Cover the head of a two-jaw gripper, 65 x 37.5 mm with ends curved at 65 mm radius, and carry an M8 stop screw at its centre that a crosshead strikes and then presses with up to 393 N. Taking the head's top face and centre as datum, the jaws are 13.47 mm wide, stand with their inner faces 21 mm from the centre and swing outward; four M3x10 cap screws sit on 48.4 x 28 mm, and two 3 mm dowels stand 3 mm proud at (20.2, 10.2) and (-20.2, -10.2). At the top of its travel the crosshead comes within 0.6 mm of the face, except in a round saddle 17 mm across, which stays 3 mm below; nothing may stand above the plate, and 2,000 are needed a year.

The stop screw wants a full diameter of thread, 8 mm, but the plate itself need not be that thick. I make it 6.2 mm and add a boss underneath, 16 mm across and 2 mm high, which dips into the crosshead's saddle and stays 1 mm above its floor. The M8 thread is then 8.2 mm long.

It is milled from 6061-T6 flat bar in two set-ups and anodised. The outline follows the head. A 14 mm notch at each end lets a jaw swing out with about 0.27 mm on each side; it starts 15.8 mm from the centre.

The counterbores are 3.1 mm deep, so the 3 mm screw heads lie just below the surface and 3.1 mm of metal stays under them. The dowel holes are 3.05 mm wide and 3.5 mm deep, an easy slip fit that never bottoms.

The model, in CadQuery:

```python
"""Top plate."""

from math import radians, sqrt, tan
import cadquery as cq

DRILL_POINT = 140
EDGE = 0.3
MOUTH = 0.2
SIDES = (-1, 1)
HEAD_W = 65.0
HEAD_T = 37.5
HEAD_END_R, HEAD_CORNER_R = 65.0, 0.6
PIVOT_X = 24.2
PLATE_T, NOTCH_X, NOTCH_W = 6.2, 15.8, 14.0
NOTCH_R = 1.0  # the notches' corners keep the cutter's radius
PLATE_SCREW_Y, PLATE_SEAT_D, PLATE_SEAT_DEPTH, PLATE_HOLE_D = 14.0, 6.5, 3.1, 3.4
DOWEL_X = 20.2
DOWEL_Y = 10.2
DOWEL_SLIP_D = 3.05
DOWEL_SLIP_DEPTH = 3.5
DOWEL_DRILL_D = 2.8
REAM_RUN_OUT = 0.7
PLATE_BOSS_D, PLATE_BOSS_H = 16.0, 2.0  # gives the stop screw a whole diameter of thread
PLATE_SCREWS = [(a * PIVOT_X, b * PLATE_SCREW_Y) for a in SIDES for b in SIDES]
DOWELS = [(a * DOWEL_X, a * DOWEL_Y) for a in SIDES]


def point_length(d):
    return d / 2 / tan(radians(DRILL_POINT / 2))


def dowel_hole(d, depth):
    r, drill_r = d / 2, DOWEL_DRILL_D / 2
    drill_depth = depth + REAM_RUN_OUT
    return (
        cq.Workplane("XZ")
        .polyline([
            (0, 0),
            (r + EDGE, 0),
            (r, EDGE),
            (r, depth),
            (drill_r, depth),
            (drill_r, drill_depth),
            (0, drill_depth + point_length(DOWEL_DRILL_D)),
        ])
        .close()
        .revolve(360, (0, 0), (0, 1))
    )


def head():
    x, y = HEAD_W / 2 - HEAD_END_R + sqrt(HEAD_END_R ** 2 - (HEAD_T / 2) ** 2), HEAD_T / 2
    return (
        cq.Workplane("XY")
        .moveTo(-x, -y)
        .lineTo(x, -y)
        .threePointArc((HEAD_W / 2, 0), (x, y))
        .lineTo(-x, y)
        .threePointArc((-HEAD_W / 2, 0), (-x, -y))
        .close()
        .extrude(PLATE_T)
        .edges("|Z")
        .fillet(HEAD_CORNER_R)
    )


notches = (
    cq.Workplane("XY")
    .rarray(2 * NOTCH_X + HEAD_W, 1, 2, 1)
    .rect(HEAD_W, NOTCH_W)
    .extrude(PLATE_T)
    .edges("|Z")
    .fillet(NOTCH_R)
)

plate = (
    head()
    .cut(notches)
    .faces(">Z").edges().chamfer(EDGE)
    .faces("<Z").edges().chamfer(MOUTH)
    .faces(">Z").workplane(origin=(0, 0, PLATE_T))
    .pushPoints(PLATE_SCREWS)
    .cboreHole(PLATE_HOLE_D, PLATE_SEAT_D, PLATE_SEAT_DEPTH)
)

# Boss and M8 thread for the stop screw
plate = (
    plate.union(cq.Workplane("XY").circle(PLATE_BOSS_D / 2).extrude(-PLATE_BOSS_H))
    .faces(">Z").workplane(origin=(0, 0, PLATE_T))
    .hole(8)
    .edges("%CIRCLE")
    .filter(lambda e: abs(e.radius() - 4) < 1e-4)
    .chamfer(MOUTH)
)

for x, y in DOWELS:
    plate = plate.cut(dowel_hole(DOWEL_SLIP_D, DOWEL_SLIP_DEPTH).translate((x, y, 0)))

result = plate
```
